A robot's forearm rod is a carbon tube, 14 mm outside, with a ball joint at each end, and this piece joins tube and joint at one of them. Measured from the ball's centre, the joint's M10 female thread opens at 43 mm and is 21 deep, an 8.4 mm lock nut follows it, and the tube ends at 64. Turning the rod must be able to shorten this end by 3 mm. It carries 830 N in pull and push, indoors and dry, and 400 a year are wanted.

Drilling or threading a thin carbon tube would cut its fibres, so the tube is glued into a socket and the thread sits on solid metal. That thread is turned whenever the rod is trimmed, so I make the piece from 303 stainless, which also cuts easily.

The socket is 14.2 mm wide, leaving 0.1 mm for glue all round, and 30 mm deep. That gives about 1,300 mm² of bond, and 830 N loads it with only 0.6 MPa. Outside it is 17 mm, for a wall of 1.4 mm, with 9 mm of solid metal between socket and stud.

The M10 stud is 29 mm long and engages 17 mm of the joint's thread. Its tip is then 4 mm from the end of that thread and the shoulder 3.6 mm from the lock nut, so the 3 mm of trim fits. At the thread relief, 7.75 mm across, the load makes 18 MPa.

The model, in CadQuery:

```python
"""Forearm sleeve. z = 0 is its shoulder, 55 mm from the ball's centre, and z runs toward the tube."""

import cadquery as cq

GLUE = 0.2
BIG_SLEEVE = dict(d=10, pitch=1.5, tip=26, start=55, end=94, od=17, tube=14, wall=1.5, socket=30)
PITCH = {3: 0.5, 4: 0.7, 5: 0.8, 6: 1, 8: 1.25, 10: 1.5}


def turned(profile):
    """A body of revolution about z from its (radius, z) outline."""
    return cq.Workplane("XZ").polyline(profile).close().revolve(360, (0, 0, 0), (0, 1, 0))


def stud_outline(d, length):
    """A stud below z = 0, from its tip on the axis up to its thread relief at the shoulder."""
    root, relief = d / 2 - 0.75 * PITCH[d], 2 * PITCH[d]
    return [(0, -length), (root, -length), (d / 2, -length + d / 2 - root), (d / 2, -relief), (root, -relief), (root, 0)]


s = BIG_SLEEVE

r, bore, length = s["od"] / 2, (s["tube"] + GLUE) / 2, s["end"] - s["start"]

result = turned([*stud_outline(s["d"], s["start"] - s["tip"]), (r - 1.5, 0), (r, 1.5), (r, length), (bore + 0.3, length), (bore, length - 0.3),
               (bore, length - s["socket"]), (0, length - s["socket"])])
```
